Inside a grapple's slewing ring, the greased gear space must be closed off from an oil outlet at the centre. Design the upright seat for the rubber V-ring that does it: it stands on the turning deck, centred on the slewing axis, and the V-ring's lip runs on the flat underside of a fixed plate 98 mm above the deck. The V-ring fits seats of 165 to 175 mm, grips the top 12 mm and needs 10 mm between the seat's end and the plate; a 70 × 106 mm block stands 10 mm above the deck inside the seat, a pinion's teeth come within 168 mm of the axis, the speed is 10 rpm, the only loads are the seal's, and 120 are needed a year.

The seat carries almost no load, so I look for a stock tube that fits the V-ring and needs only a saw cut. A tube 168 mm outside falls within the seal's range. In S355 it welds straight to the deck.

The length follows from the gap: 98 − 10 = 88 mm. The seal grips the top 12 mm, well above the weld at the foot.

The wall is 12.5 mm, which leaves a bore of 143 mm. The block inside measures 127 mm across its corners, so it has 8 mm of room all round. The wall is far more than the seal asks for, but it stays round when welded.

Outside, the tube's surface is 84 mm from the axis, half the distance to the pinion's teeth, so the lip has room to spread. The tube has no holes or steps, as either would give grease a way past.

CAD program (FreeCAD, mm):

```python
"""Neck."""

import FreeCAD as App
import Part
from FreeCAD import Vector

TUBE_D = 168
TUBE_WALL = 12.5
NECK_L = 88
inside = TUBE_D - 2 * TUBE_WALL
outside = TUBE_D
length = NECK_L

piece = Part.makeCylinder(outside / 2, length).cut(Part.makeCylinder(inside / 2, length))

result = piece
Part.show(result)
```
